A mower's deck rises and falls on two upright rods. Each rod slides through a round guide housing, and this part holds the housing on the machine's frame.

Datum: the rod's axis, at the height of the frame rail's middle.
- The rail is 50 mm high. Its inner face is 38 mm from the axis. Two M10 screws pass through it at mid height, 34 mm to each side of the axis.
- The housing has a 40 mm body that reaches from 25 mm above the datum to 25 mm below. Its 62 mm flange rests at +25 mm.
- Four M5 screws hold the flange on a 51 mm circle, at 45° to the rail. Their locknuts must be reachable.
- The rod pushes along the rail with up to 3.5 kN, 10 mm below the datum, and on side slopes across it with 0.5 kN.
- Outdoors, with vibration. 300 a year.

The side load acts low on the housing, so one plate at the flange would let it rock. A channel holds the body at top and bottom. It is laser-cut from 4 mm S235 and folded twice, 50 mm high to match the rail and 100 mm long.

The upper flange is 72 mm deep and carries the housing's flange and its four screws. The lower one is only 46 mm deep, so its 40.6 mm hole is open at the front. This fork still grips the body along the rail, and its tips reach 8 mm past the middle to hold it across too. It also leaves the two front locknuts open from below; the other two go in from the channel's ends.

The load's lever to the rail pulls on the M10 screws with 3.5 kN x 38 / 68 = 2.0 kN, which is light for them. The upper flange's free corners are rounded to 36 mm.

CAD program (CadQuery, mm):

```python
"""Guide bracket. A channel on the rail's inner face; its origin is on the rod's axis, and +y is toward the rail."""

import cadquery as cq

SIDES = (-1, 1)  # along the rail, to each side of the rod's axis
TUBE = 50
RAIL_Y = 545
RAIL_IN = RAIL_Y - TUBE / 2
GUIDE_Y = 482
GUIDE_BOLTS = 68
GUIDE_BRACKET_T = 4
GUIDE_BRACKET_W = 100
GUIDE_BODY = 40
GUIDE_FLANGE_D = 62
GUIDE_PCD = 51
CLEAR = {3: 3.4, 4: 4.5, 5: 5.5, 6: 6.6, 8: 9, 10: 11, 12: 13}

GUIDE_WEB, GUIDE_NOSE = RAIL_IN - GUIDE_Y, GUIDE_FLANGE_D / 2 + 3
GUIDE_LIP = 8  # the lower flange ends in an open fork

web, half, nose = GUIDE_WEB, GUIDE_BRACKET_W / 2, GUIDE_NOSE
outer = TUBE / 2
inner = outer - GUIDE_BRACKET_T
bend = 2 * GUIDE_BRACKET_T  # outer radius of the folds

# Folded channel
piece = (
    cq.Workplane("YZ")
    .moveTo(-GUIDE_LIP, -outer)
    .lineTo(web - bend, -outer)
    .tangentArcPoint((web, bend - outer), relative=False)
    .lineTo(web, outer - bend)
    .tangentArcPoint((web - bend, outer), relative=False)
    .lineTo(-nose, outer)
    .lineTo(-nose, inner)
    .lineTo(web - bend, inner)
    .tangentArcPoint((web - GUIDE_BRACKET_T, outer - bend), relative=False)
    .lineTo(web - GUIDE_BRACKET_T, bend - outer)
    .tangentArcPoint((web - bend, -inner), relative=False)
    .lineTo(-GUIDE_LIP, -inner)
    .close()
    .extrude(half, both=True)
)

# Rounded nose, across both flanges
blank = (
    cq.Workplane("XY")
    .box(GUIDE_BRACKET_W, web + 1 + nose, 2 * TUBE)
    .translate((0, (web + 1 - nose) / 2, 0))
    .edges("|Z and <Y")
    .fillet(36)
)
piece = piece.intersect(blank)

# Guide body, its flange bolts, and the bolts to the rail
body_hole = cq.Workplane("XY").circle((GUIDE_BODY + 0.6) / 2).extrude(TUBE, both=True)
flange_holes = (
    cq.Workplane("XY")
    .polarArray(GUIDE_PCD / 2, 45, 360, 4)
    .circle(CLEAR[5] / 2)
    .extrude(TUBE)
)
rail_holes = (
    cq.Workplane("XZ")
    .workplane(offset=-TUBE)
    .pushPoints([(s * GUIDE_BOLTS / 2, 0) for s in SIDES])
    .circle(CLEAR[10] / 2)
    .extrude(TUBE + 6 - web)
)

result = piece.cut(body_hole).cut(flange_holes).cut(rail_holes)
```
